- A child presses this cap on a handset to talk through a toy robot.
- Datum: floor of the round cup that it sits in, z outward.
- A fixed ring keeps it in. The ring's opening is 14.5 mm, and its top is at z = 4.8. Below z = 2.25 the ring is 16.8 mm wide inside.
- A separate green emblem comes in from behind and shows through the cap. It is an open bow, 10.4 mm across, and a bar, both 1.5 mm wide. Their tops reach z = 6.0. They stand on an 11 mm disc whose upper face is at z = 4.15.
- The emblem's stem works a switch under the floor: 1.6 N, 0.25 mm of travel. The switch's spring returns the cap.
- The cap must not come out or jam, and a hard push should not end on the switch alone.
- 50,000 a year.

Travel is only 0.25 mm, so the play at each end matters more than strength. The cap is a white ABS moulding, 14 mm across in the ring's 14.5 mm opening, and tapers slightly toward its top.

A flange 16.2 mm wide keeps it in. At rest the flange lies from z = 0.65 to 1.85. It has 0.4 mm up to the ring's lip, so the lip never preloads the switch. Downward it has the stroke and another 0.4 mm. If a hard push bends the parts behind by that much, the flange lands on the floor and shares the load.

The top is at z = 5.4, 0.6 mm over the ring, so a small finger finds it. It is 1.2 mm thick, and its underside rests just over the emblem's disc, with 0.05 mm for glue. Windows with the same gap let bow and bar through. The 11.6 mm bore admits the 11 mm disc.

CAD program (FreeCAD, mm):

```python
"""Talk button."""

import math
import FreeCAD as App
import Part
from FreeCAD import Vector

RIB_DRAFT = 0.7  # of bosses, ribs and bores
LEAN = math.tan(math.radians(RIB_DRAFT))
GLUE_GAP = 0.05
Z = Vector(0, 0, 1)
BUTTON_TRAVEL, BUTTON_FLOAT, BUTTON_FLANGE = 0.25, 0.4, 1.2  # a button rides on its switch, with so much room beyond each end of the stroke
TALK_D = 14
TALK_EMBLEM = 10.4
TALK_LINE = 1.5


def turned(profile):
    """A polygon of (radius, z), turned about Z."""
    points = [Vector(r, 0, z) for r, z in profile]
    return Part.Face(Part.makePolygon(points + points[:1])).revolve(Vector(0, 0, 0), Z, 360)


def prism(outline, z0, z1):
    return outline.translated(Z * z0).extrude(Z * (z1 - z0))


def polar(r, angle):
    a = math.radians(angle)
    return Vector(r * math.cos(a), r * math.sin(a), 0)


def outlined(curves):
    return Part.Face(Part.Wire([curve.toShape() for curve in curves]))


def emblem(d, line, turn, gap=GLUE_GAP):
    """The bow and the bar of the raised emblem, open toward turn, widened by gap."""
    r = (d - line) / 2
    w = line / 2 + gap
    start, end = 33, 327
    bow = outlined([
        Part.Arc(polar(r + w, start), polar(r + w, 180), polar(r + w, end)),
        Part.Arc(polar(r + w, end), polar(r, end) + polar(w, end + 90), polar(r - w, end)),
        Part.Arc(polar(r - w, end), polar(r - w, 180), polar(r - w, start)),
        Part.Arc(polar(r - w, start), polar(r, start) + polar(w, start - 90), polar(r + w, start)),
    ])

    middle = (d - line) / 7
    half = 0.69 * (d - line) / 2
    x0, x1 = middle - half, middle + half
    bar = outlined([
        Part.LineSegment(Vector(x0, -w, 0), Vector(x1, -w, 0)),
        Part.Arc(Vector(x1, -w, 0), Vector(x1 + w, 0, 0), Vector(x1, w, 0)),
        Part.LineSegment(Vector(x1, w, 0), Vector(x0, w, 0)),
        Part.Arc(Vector(x0, w, 0), Vector(x0 - w, 0, 0), Vector(x0, -w, 0)),
    ])
    return [face.rotated(Vector(0, 0, 0), Z, turn) for face in (bow, bar)]


TALK_HIGH = 5.4
TALK_TOP = 1.2
d = TALK_D
high = TALK_HIGH
top = TALK_TOP
marks = emblem(TALK_EMBLEM, TALK_LINE, -90)

foot = BUTTON_TRAVEL + BUTTON_FLOAT
cap = turned([(d / 2 - 1.2, foot), (d / 2 + 1.1, foot), (d / 2 + 1.1, foot + BUTTON_FLANGE), (d / 2, foot + BUTTON_FLANGE), (d / 2 - high * LEAN, high - 0.5),
              (d / 2 - high * LEAN - 0.5, high), (0, high), (0, high - top), (d / 2 - 1.2 - high * LEAN, high - top)])
for mark in marks:
    cap = cap.cut(prism(mark, 1, high + 1))

result = cap
Part.show(result)
```
